This piece holds a camera head under the nose of a toy quadcopter, looking toward -y, and protects it in 1 m falls. The head is an 8 x 8 x 2.4 mm block with a 5 mm barrel, 1.65 mm long, its axis at x = 0, z = 9.6 (z up from the floor); a 3 mm foam pad behind it is to be squeezed to about 2.2 mm, and its ribbon leaves upward. Above is the craft's flat floor, 0.8 mm thick with its underside at z = 15.7, with two 1.6 mm holes at x = ±3.9, y = -19.4 that are reached from above, a slot for the ribbon, 6 mm across the craft and 1.2 mm along it, centred on x = 0, y = -24.55, and a rib 9.9 mm wide that hangs down to z = 13.8 between y = -22.55 and -21.45; lugs at x = ±6.6, a wall at y = -17.6 and a lower limit of z = 4 bound the room, and 200,000 are needed a year.

I make it an ABS cup, open at the top and closed by the craft's own floor. It is injection moulded with 1.05 mm walls, 12.4 mm wide and 11.3 mm tall.

The head with its barrel is 4.05 mm deep. The cup leaves it 0.5 mm of play on the way down, and then it moves forward into a 5.2 mm hole. The foam fills the space behind and keeps it there. The hanging rib enters the cup's flared mouth with 0.2 mm of play and locates it.

A raised panel makes the front 1.75 mm thick round the lens, so the barrel ends 0.1 mm behind the face and the face meets an obstacle first. A slide in the mould forms this front.

Two bosses behind the cup, 4.8 mm tall, line up with the floor's holes. Their 1.1 mm pilots take 1.4 x 4 mm tapping screws from above.

The model, in CadQuery:

```python
"""Camera housing."""

import cadquery as cq

DRAFT = 0.6
WALL = 0.8
UNDER = 15.7  # underside of the craft's floor, where the cup's rim lies
CAM_W, CAM_FRONT, CAM_Z, CAM_R = 12.4, -27, 4.4, 1.5
CAM_REAR = -20.2  # leaves the head 0.5 of play on its way in
CAM_WALL, CAM_LEAD = 1.05, 0.3
PANEL_W, PANEL_H, PANEL_RISE = 10.4, 9, 0.7
LENS_D, LENS_Z = 5, 9.6
EAR_X, EAR_Y, EAR_H = 3.9, -19.4, 4.8
HEAD_PAD = (10, 8.3, 3)  # squeezed to 2.2
SCREW_L = 4
PILOT_D, CLEAR_D, BOSS_D = 1.1, 1.6, 3.1
HEAD_FRONT = CAM_FRONT + CAM_WALL


def both(*points):
    """The points and their mirror images across the centre line."""
    return [(side * p[0], *p[1:]) for p in points for side in (1, -1)]


def drafted(outline, z0, z1, taper=DRAFT):
    """The outline at z0 drawn up or down to z1, narrowing on its way."""
    return cq.Workplane("XY", origin=(0, 0, z0)).polyline(outline).close().extrude(z1 - z0, taper=taper)


def turned(*profile):
    return cq.Workplane("XZ").polyline(profile).close().revolve(360, (0, 0, 0), (0, 1, 0))


def pilot_hole():
    """For a 1.4 mm tapping screw through a 0.8 mm wall, down from z = 0, with a lead-in."""
    depth = SCREW_L - WALL + 0.55
    return turned((0, 0), (CLEAR_D / 2, 0), (PILOT_D / 2 + 0.03, -0.3), (PILOT_D / 2 - 0.03, -depth), (0, -depth))


def oblong(x0, x1, y0, y1):
    return [(x0, y0), (x1, y0), (x1, y1), (x0, y1)]


def camera_room():
    room = (
        drafted(oblong(CAM_WALL - CAM_W / 2, CAM_W / 2 - CAM_WALL, HEAD_FRONT - 0.06, CAM_REAR - CAM_WALL), UNDER, LENS_Z - HEAD_PAD[1] / 2)
        .faces("<Z").edges("|Y").fillet(CAM_R - CAM_WALL)
    )
    mouth = oblong(CAM_WALL - CAM_W / 2 - CAM_LEAD, CAM_W / 2 - CAM_WALL + CAM_LEAD, HEAD_FRONT - 0.06 - CAM_LEAD, CAM_REAR - CAM_WALL + CAM_LEAD)
    return room.union(drafted(mouth, UNDER, UNDER - 2 * CAM_LEAD, 30))


housing = (
    drafted(oblong(-CAM_W / 2, CAM_W / 2, CAM_FRONT, CAM_REAR), UNDER, CAM_Z)
    .faces("<Z").edges("|Y").fillet(CAM_R)
)
panel = (
    cq.Workplane("XZ", origin=(0, CAM_FRONT + 0.3, 0))
    .center(0, CAM_Z + 0.9 + PANEL_H / 2)
    .rect(PANEL_W, PANEL_H)
    .extrude(PANEL_RISE + 0.3)
    .edges("|Y").fillet(CAM_R)
    .faces("<Y").edges().fillet(0.4)
)
housing = housing.union(panel)

boss = turned((0, 0), (BOSS_D / 2 + 0.08, 0), (BOSS_D / 2, -EAR_H), (0, -EAR_H))
for x, y in both((EAR_X, EAR_Y)):
    housing = housing.union(boss.translate((x, y, UNDER)))
for x, y in both((EAR_X, EAR_Y)):
    housing = housing.union(drafted(oblong(x - 1, x + 1, CAM_REAR - 0.5, y), UNDER, UNDER - EAR_H))

housing = housing.cut(camera_room())
for x, y in both((EAR_X, EAR_Y)):
    housing = housing.cut(pilot_hole().translate((x, y, UNDER)))
lens_hole = (
    cq.Workplane("XZ", origin=(0, HEAD_FRONT + 0.5, 0))
    .center(0, LENS_Z)
    .circle(LENS_D / 2 + 0.1)
    .extrude(3)
)
housing = housing.cut(lens_hole)

result = housing
```
